- Guides the 15.97 mm ground steel shaft of a vacuum feedthrough, in room air, without lubricant, for 100,000 strokes of 30 mm.
- Datum: the flange's air face, positions inward. The shaft's load face reaches 102.5 mm and may wander 0.25 mm sideways.
- It sits in a fixed bronze tube: M20 x 1 thread from 5 to 21 mm, 19.1 mm bore on to 32, 19 H7 bore from 32 to 52, then an end face to seat against.
- A press fit round the tube closes its thread by up to 0.05 mm.
- The flange hole in front is 20.2 mm.
- It must come out from the air side with the shaft in place and its coupling off.
- 20 to 80 °C, 120 °C bake.
- 300 a year, plus spares.

Running dry through a 120 °C bake points to bearing-grade PEEK, filled with carbon and PTFE. I turn, thread and bore it in one chucking so that bore, thread and outside share an axis.

Length controls wander. At 44 mm, from 8 to 52 mm, the nominal 0.03 mm play tilts the shaft by 0.03 / 44. The load face is 72.5 mm from the bush's middle, so it moves about 0.05 mm, which leaves room for tolerances and wear.

The 18.98 mm outside slips into the 19 mm seat. The M20 x 1 thread takes only the outer 10 mm and is cut 0.12 mm under on pitch diameter, because the tube's thread closes up. Two notches, 4 mm wide and 2 deep, face the air side for a tubular key that slides over the shaft. The inner end has 1 mm lead-ins inside and out, so it finds its seat and the shaft enters without scraping.

CAD program (CadQuery, mm):

```python
"""Guide bush. z = 0 is its outer end, 8 mm inward of the flange's air face; z runs inward."""

import cadquery as cq

EDGE = 0.3  # how far a lead-in opens, on the radius
CHAMFER = 0.5
LEAD = 1  # length over which a lead-in opens by EDGE
SHAFT_D = 16
BUSH_L = 44
BUSH_SEAT_D = 19
BUSH_D = BUSH_SEAT_D - 0.02
BUSH_M = 20
BUSH_THREAD_L = 10
NOTCH_W, NOTCH_DEPTH = 4, 2  # for a tubular key

bush = (
    cq.Workplane("XZ")
    .polyline([
        (SHAFT_D / 2, 0),
        (BUSH_M / 2, 0),
        (BUSH_M / 2, BUSH_THREAD_L - CHAMFER),
        (BUSH_D / 2, BUSH_THREAD_L),
        (BUSH_D / 2, BUSH_L - LEAD),
        (BUSH_D / 2 - EDGE, BUSH_L),
        (SHAFT_D / 2 + EDGE, BUSH_L),
        (SHAFT_D / 2, BUSH_L - LEAD),
    ])
    .close()
    .revolve(360, (0, 0, 0), (0, 1, 0))
)
notch = cq.Workplane("XY").box(2 * BUSH_M, NOTCH_W, NOTCH_DEPTH, centered=(True, True, False))

result = bush.cut(notch)
```
